In a hand tube cutter this piece carries the cutting wheel to the tube, pushed by a 20 mm thrust washer on its rear face with up to 2 kN. From that face and the feed screw's axis: the wheel, 20 mm across with a hub 6 mm wide, turns on a 4 mm pin at 169.5 mm and must sink 2.5 mm into the tube; the screw is 10 mm thick, with an 8 mm tip from 139.5 to 150 mm and a 14 mm ring at 5.5 mm; a nut 13 mm high reaches in from one side to 2.4 mm from the axis, anywhere from 33.5 to 139.5 mm. The frame's guide is 20.2 mm square, 7.1 mm from the axis on the nut's side, and its stops lie beside the slide at 145.5 mm on that side when it is fully open and at 5.1 mm on the other when it is fully closed, 85 mm further on; the closing stop's face slopes 3° to the rear, up and down from the axis, where the frame's two halves meet; 10,000 a year.

A long bar with a channel, a fork and stops is costly to mill, so it is die cast in zinc and nickel plated to run in the guide. It is drawn sideways, because the nut needs one side open anyway.

It is 20 mm square, with 0.1 mm of play each side. The rear wall is 5 mm thick, which leaves the ring 0.5 mm. The screw's tip lies in two slots cored from opposite sides, which together hold it all round without a side core.

The nose thins to 14 mm and ends 7 mm past the wheel pin, so the wheel stands 3 mm out. Its fork is cut to 6.1 mm, and each cheek is 3.95 mm thick: 2000 / (2 x 3.95 x 4) = 63 MPa.

A lug 3 mm high meets the opening stop, and a heel 2.2 mm high the closing stop.

CAD program (FreeCAD, mm):

```python
"""Slide. Y is the feed screw's axis, toward the wheel, and the nut comes from -X. The rear face is at y = -0.5, so a place measured from that face is 0.5 more than its y."""

import math
import FreeCAD as App
import Part
from FreeCAD import Vector

DRAFT = 3
SLIDE_X0, SLIDE_X1, SLIDE_H, SLIDE_REAR, SLIDE_FRONT, SLIDE_PARTING = -7, 13, 10, -0.5, 152, 3
NOSE_H, NOSE_X1, NOSE_FRONT, FORK_W, FORK_ROOT = 7, 8.5, 176, 6.1, 158
REAR_WALL, CLIP_ROOM_R, CHANNEL_H, CHANNEL_END, TROUGH_D, WEB_X, BRIDGE_Y = 4.5, 7.5, 7.5, 140, 11, 7.8, 144
LUG_Y, LUG_L, LUG_OUT, LUG_H, HEEL_Y, HEEL_OUT, HEEL_H = 145, 4, 3, 3.7, 4.6, 2.2, 7
WHEEL_Y = 169
WHEEL_BORE = 4
SCREW_BORE = 10.2
TIP_D = 8


def tan(degrees):
    return math.tan(math.radians(degrees))


def prism(x, reach, y0, y1, h, taper, root=0):
    """A block drawn along X from a plane with draft; a negative taper widens it. root rounds the edges on the plane."""
    inset = abs(reach) * tan(taper)
    sections = []
    for at, d in ((x, 0), (x + reach, inset)):
        sections.append(Part.makePolygon([
            Vector(at, y0 + d, -h + d),
            Vector(at, y1 - d, -h + d),
            Vector(at, y1 - d, h - d),
            Vector(at, y0 + d, h - d),
            Vector(at, y0 + d, -h + d),
        ]))
    part = Part.makeLoft(sections, True, True)
    if root:
        edges = [e for e in part.Edges if all(abs(v.X - x) < 1e-5 for v in e.Vertexes)]
        part = part.makeFillet(root, edges)
    return part


def pad(x, reach, outline, r, taper):
    """A pad drawn along X with draft from a convex (y, z) outline, counterclockwise seen from +X, with its corners rounded to r on the plane."""
    points = [Vector(x, y, z) for y, z in outline]
    normals = [(q - p).cross(Vector(1, 0, 0)).normalize() for p, q in zip(points, points[1:] + points[:1])]
    sections = []
    for shift, radius in ((0, r), (reach, r - abs(reach) * tan(taper))):
        corners = []
        for i, p in enumerate(points):
            a, b = normals[i - 1], normals[i]
            centre = p - (a + b) * (r / (1 + a.dot(b))) + Vector(shift, 0, 0)
            middle = (a + b).normalize()
            corners.append((centre + a * radius, centre + middle * radius, centre + b * radius))
        edges = []
        for corner, following in zip(corners, corners[1:] + corners[:1]):
            edges.append(Part.Arc(*corner).toShape())
            edges.append(Part.LineSegment(corner[2], following[0]).toShape())
        sections.append(Part.Wire(edges))
    return Part.makeLoft(sections, True, True)


def cylinder(d, y0, y1):
    """A round bar along Y."""
    return Part.makeCylinder(d / 2, y1 - y0, Vector(0, y0, 0), Vector(0, 1, 0))


def slide_cores():
    """The slide's hollows, drawn to the open side and to the closed side"""
    tip = TIP_D / 2 + 0.1
    clip_room = prism(CLIP_ROOM_R, -16, REAR_WALL, REAR_WALL + 4, CLIP_ROOM_R - 0.2, -2)
    trough = cylinder(TROUGH_D, REAR_WALL + 3, CHANNEL_END - 0.5)
    open_side = [
        prism(SLIDE_PARTING, -11, REAR_WALL + 2, CHANNEL_END, CHANNEL_H + 0.1, -2, root=0.7),
        trough,
        prism(tip, -12, CHANNEL_END - 2, BRIDGE_Y, tip, -3),
    ]
    closed_side = [
        prism(WEB_X, 7, REAR_WALL + 7, SLIDE_FRONT - 3, CHANNEL_H + 0.3, -2, root=0.7),
        prism(-tip, 18, BRIDGE_Y, FORK_ROOT - 2.5, tip - 0.1, -2),
    ]
    return [clip_room] + open_side + closed_side


def slide_casting():
    """The slide before it is machined, with stock on its rear face. The die forms the fork too, with 0.5 mm of stock on its faces; here the nose is left solid and the fork is cut whole."""
    blocks = []
    for way in (1, -1):
        blocks.append(prism(SLIDE_PARTING, way * 11, SLIDE_REAR - 0.5, SLIDE_FRONT, SLIDE_H, 1))
        blocks.append(prism(SLIDE_PARTING, way * 11, SLIDE_FRONT - 10, NOSE_FRONT + 2, NOSE_H, 1))
    slide = blocks[0]
    for block in blocks[1:]:
        slide = slide.fuse(block)

    outline = [
        (SLIDE_X0, -5), (SLIDE_X1, -5), (SLIDE_X1, SLIDE_FRONT - 1.5), (SLIDE_X1 - 1.5, SLIDE_FRONT + 0.5),
        (NOSE_X1, 164), (NOSE_X1, NOSE_FRONT - 0.2), (SLIDE_PARTING, NOSE_FRONT), (SLIDE_X0, NOSE_FRONT - 0.3),
    ]
    wire = Part.makePolygon([Vector(x, y, -SLIDE_H - 1) for x, y in outline + outline[:1]])
    plan = Part.Face(wire).extrude(Vector(0, 0, 2 * (SLIDE_H + 1)))
    corners = [e for e in plan.Edges if all(WHEEL_Y < v.Y < NOSE_FRONT - 0.1 for v in e.Vertexes)]
    plan = plan.makeFillet(5, corners)
    slide = slide.common(plan)

    outline = [(LUG_Y, -LUG_H), (LUG_Y + LUG_L, -LUG_H), (LUG_Y + LUG_L, LUG_H), (LUG_Y, LUG_H)]
    lug = pad(SLIDE_X0, -LUG_OUT, outline, 1, 2)

    ends = HEEL_Y - HEEL_H * tan(DRAFT)  # the heel lies flat on the drafted stop of both frame halves
    outline = [(SLIDE_REAR - 0.3, -HEEL_H), (ends, -HEEL_H), (HEEL_Y, 0), (ends, HEEL_H), (SLIDE_REAR - 0.3, HEEL_H)]
    heel = pad(SLIDE_X1, HEEL_OUT, outline, 0.8, 2)

    slide = slide.fuse(lug).fuse(heel)
    for core in slide_cores():
        slide = slide.cut(core)
    return slide


rear_stock = Part.makeBox(60, 5, 60, Vector(-30, SLIDE_REAR - 5, -30))
fork = Part.makeBox(40, NOSE_FRONT + 1 - FORK_ROOT, FORK_W, Vector(-20, FORK_ROOT, -FORK_W / 2))
wheel_bore = Part.makeCylinder(WHEEL_BORE / 2, 2 * (SLIDE_H + 1), Vector(0, WHEEL_Y, -SLIDE_H - 1))

result = (
    slide_casting()
    .cut(rear_stock)
    .cut(fork)
    .cut(cylinder(SCREW_BORE, -2, REAR_WALL + 1))
    .cut(wheel_bore)
    .removeSplitter()
)
Part.show(result)
```
